When a spraying drone tips or brakes, liquid washes against the filler cap, and this seal has to hold it back. Centred on the cap's axis, the neck below ends in a flat face from 68 to 79 mm in diameter, and the cap above has a flat floor with a plain recess 84 mm across and 6 mm high, beneath which its thread narrows the opening. Pesticides and their solvents wet the seal all day, the cap comes off dozens of times, and the seal must not fall out or get lost; 100 a year, plus spares.

Solvents in pesticides swell common rubbers, so I use FKM. Both sealing faces are flat, which means a flat ring is enough, and it can be knife cut from 2 mm sheet without a mould. Spares are then cheap as well.

The outside is 84.2 mm, slightly more than the recess. The ring is bent to pass the thread, springs out behind it and stays in the cap without glue, so the owner can change it by hand.

The inside is 66 mm, 1 mm smaller all round than the neck's bore. The full width of the neck's face is covered even if the ring sits a little off centre. At 2 mm thick it can be squeezed by 0.3 mm, or 15 %, which takes up unevenness in the plastic faces.

CAD program (build123d, mm):

```python
"""Cap gasket."""

import math
from functools import cache
from build123d import *

NECK_THREAD = 84
NECK_BORE = 68
GASKET_T = 2


def outline(points, plane=Plane.XY):
    """A face through corners (u, v) or (u, v, radius)."""
    corners = [Vector(p[0], p[1]) for p in points]
    ends = []
    for k, (p, c) in enumerate(zip(points, corners)):
        a, b = (corners[k - 1] - c).normalized(), (corners[(k + 1) % len(corners)] - c).normalized()
        r, half = p[2] if len(p) > 2 else 0, math.acos(a.dot(b)) / 2
        ends.append((c + a * (r / math.tan(half)), c + (a + b).normalized() * (r / math.sin(half) - r), c + b * (r / math.tan(half))) if r else (c, c, c))
    edges = []
    for (start, middle, end), following in zip(ends, ends[1:] + ends[:1]):
        if (end - start).length > 1e-6:
            edges.append(Edge.make_three_point_arc(start, middle, end))
        if (following[0] - end).length > 1e-6:
            edges.append(Edge.make_line(end, following[0]))
    return plane * Face(Wire(edges))


def spun(points, mode=Mode.ADD):
    """Revolves an outline in r and z."""
    revolve(outline(points, Plane.XZ), Axis.Z, mode=mode)


def oblong(u0, u1, v0, v1, r=0):
    return [(u0, v0, r), (u1, v0, r), (u1, v1, r), (u0, v1, r)]


def tube(d, bore, length):
    with BuildPart() as part:
        spun(oblong(bore / 2, d / 2, 0, length))
    return part.part


@cache
def make_cap_gasket():
    """Springs into the cap's thread relief"""
    return tube(NECK_THREAD + 0.2, NECK_BORE - 2, GASKET_T)


result = make_cap_gasket()
```
